- Anchors the foot of a hardened steel gear pin, 1.48 across, in a glass-filled plastic housing.
- Datum: the bottom of the seat, a blind round hole 3.0 across and 1.3 deep in a 5 mm boss.
- The pin is pressed in from above and must stay put when the housing is turned over.
- A gear turns on the pin. Its end face must run 0.2 above the boss, resting on this part.
- Side load from the pin up to about 50 N, reversing.
- Greased, some dust.
- Two per servo, 100,000 a year.

Pressed straight into the plastic, the pin would bear on it with 50 / (1.48 x 1.3) = 26 MPa, reversing, and work loose. A 3 mm bush halves that to 13 MPa and gives the pin a metal grip.

Free-cutting brass C360 is turned from bar and reamed. The bore is 1.47 mm, 0.01 under the pin, which is enough to hold it without splitting the boss round the bush.

The outside is knurled to 3.03 mm and bites into the 3.0 mm seat. At 1.5 mm long, the bush stands 0.2 mm proud of the boss, and that brass face carries the gear. All edges have 0.15 mm chamfers, and both ends are alike, so it can't be put in upside down.

The model, in CadQuery:

```python
"""Deck bush. The foot of a pin is pressed into it."""

import cadquery as cq

PIN_BORE, PIN_PLAY, PIN_PRESS, PIN_CHAMFER = 1.5, 0.02, 0.01, 0.15
PIN_D = PIN_BORE - PIN_PLAY
BUSH_D = 3
BUSH_L = 1.5
BUSH_PRESS = 0.03
bore = PIN_D - PIN_PRESS
lead_in = PIN_CHAMFER

result = (
    cq.Workplane("XY")
    .circle((BUSH_D + BUSH_PRESS) / 2)
    .extrude(BUSH_L)
    .edges("%CIRCLE")
    .chamfer(PIN_CHAMFER)
    .faces(">Z")
    .workplane()
    .hole(bore)
    .edges(cq.selectors.RadiusNthSelector(0))
    .chamfer(lead_in)
)
```
